- The larger of two flat coils that light a plasma through a ceramic window: about 3.5 µH, 27 A at 13.56 MHz.
- Datum: the top of the insulating frame that carries it, on the chamber's axis. Four spokes, at 45° to the axes, are grooved to suit the turns.
- Feed end: a capacitor's terminal, 215 to the right and 40 in front, 258 above the datum. On the way up it passes a hole 36 across in an earthed plate.
- Other end: a fixed capacitor's cup, 175 to the right and 40 behind, 138.5 above the datum.
- Room: the inner coil reaches 113 from the axis, and the earthed housing begins at 285.
- Fans blow air over it; there is no water.
- 360 pieces a year.

Inductance and voltage shape this coil. Its reactance is 2π x 13.56 MHz x 3.5 µH = 298 ohm, so 27 A put 8 kV across it, or about 4 kV between neighbouring turns.

It has two turns at a pitch of 20, which leaves 12 mm of air between the turns. The feed keeps the same 12 mm to the edge of its 36 hole. The inner end has less: where it bends up, it comes within 8 mm of the turn outside it. The 4 kV between them peak at 5.7 kV, and 8 mm of air stand about 9 kV even between needle points, so that gap will do. The inductance is an estimate and has to be measured.

The bar is 8 mm square copper. Its flat underside sits steadily in the frame's grooves, and being solid it needs no water fittings. The current keeps to the outer 0.02 mm, hence the silver plating.

The turns are half circles with radii of 215, 205, 195 and 185, and every second one has its centre moved 10 mm sideways. They run smoothly into each other, and need only four settings of the bender. Both ends turn up through bends of radius 20 and go straight to their capacitors, so there is no joint between them.

The part in OpenSCAD (millimetres):

```openscad
// Outer coil.

$fn = 360;

PLATE_10 = 9.53;
RING_TOP = 1280;
SHIELD_T = 1.52;
COIL_FRAME_H = 25;
COIL_BAR = 8;
COIL_STEP = 10;
COIL_SEAT = 4;
LEAD_Y = 40;
LEAD_BEND = 20;
COIL_Z = RING_TOP + SHIELD_T + COIL_FRAME_H - COIL_SEAT + COIL_BAR / 2;
OUTER_COIL = [215, 2];  // radius, turns
END_CAPACITOR_L = 75;  // its 80 pF earth the outer coil and halve its voltage: the coils tune at 78 and 106 pF, and 27 A put under 6 kV on each capacitor
HOUSING_TOP = 1520;
TERMINAL_Z = 35;

function coil_end(radius, turns) = radius - 2 * turns * COIL_STEP;

// Points of an arc about [x, y], from angle a to angle b.
function arc(x, y, r, a, b) =
    let (n = ceil(abs(b - a) * $fn / 360))
    [for (i = [0 : n]) let (t = a + (b - a) * i / n) [x + r * cos(t), y + r * sin(t)]];

// Half circles of falling radius, moved outwards by d, with a short straight run into each lead.
function coil_side(radius, turns, d) =
    let (run = (LEAD_Y - LEAD_BEND) / 2, end = coil_end(radius, turns))
    concat(
        [[radius + d, -run]],
        [for (k = [0 : turns - 1])
            let (r = radius - 2 * k * COIL_STEP,
                 there = arc(0, 0, r + d, 0, 180),
                 back = arc(-COIL_STEP, 0, r - COIL_STEP + d, 180, 360))
            each concat([for (i = [0 : len(there) - 2]) there[i]],
                        [for (i = [0 : len(back) - 2]) back[i]])],
        [[end + d, 0], [end + d, run]]
    );

module spiral(radius, turns) {
    outer = coil_side(radius, turns, COIL_BAR / 2);
    inner = coil_side(radius, turns, -COIL_BAR / 2);
    linear_extrude(COIL_BAR, center = true)
        polygon(concat(outer, [for (i = [len(inner) - 1 : -1 : 0]) inner[i]]));
}

// A bar that leaves the coil along y and bends up to the given height.
module lead(top) {
    half = COIL_BAR / 2;
    bend_y = LEAD_Y - LEAD_BEND;
    rotate([90, 0, 90])
        linear_extrude(COIL_BAR, center = true)
            polygon(concat(
                [[0, -half]],
                arc(bend_y, LEAD_BEND, LEAD_BEND + half, 270, 360),
                [[LEAD_Y + half, top], [LEAD_Y - half, top]],
                arc(bend_y, LEAD_BEND, LEAD_BEND - half, 360, 270),
                [[0, half]]
            ));
}

// Square bar, cooled by fans.
// It runs between a feed lead and an earth lead, which ends so far short of the earthed plate.
module flat_coil(radius, turns, short = 0) {
    floor_z = HOUSING_TOP - COIL_Z;
    union() {
        translate([radius, 0, 0])
            mirror([0, 1, 0])
                lead(floor_z + PLATE_10 + TERMINAL_Z);
        spiral(radius, turns);
        translate([coil_end(radius, turns), 0, 0])
            lead(floor_z - short);
    }
}

flat_coil(OUTER_COIL[0], OUTER_COIL[1], END_CAPACITOR_L);
```
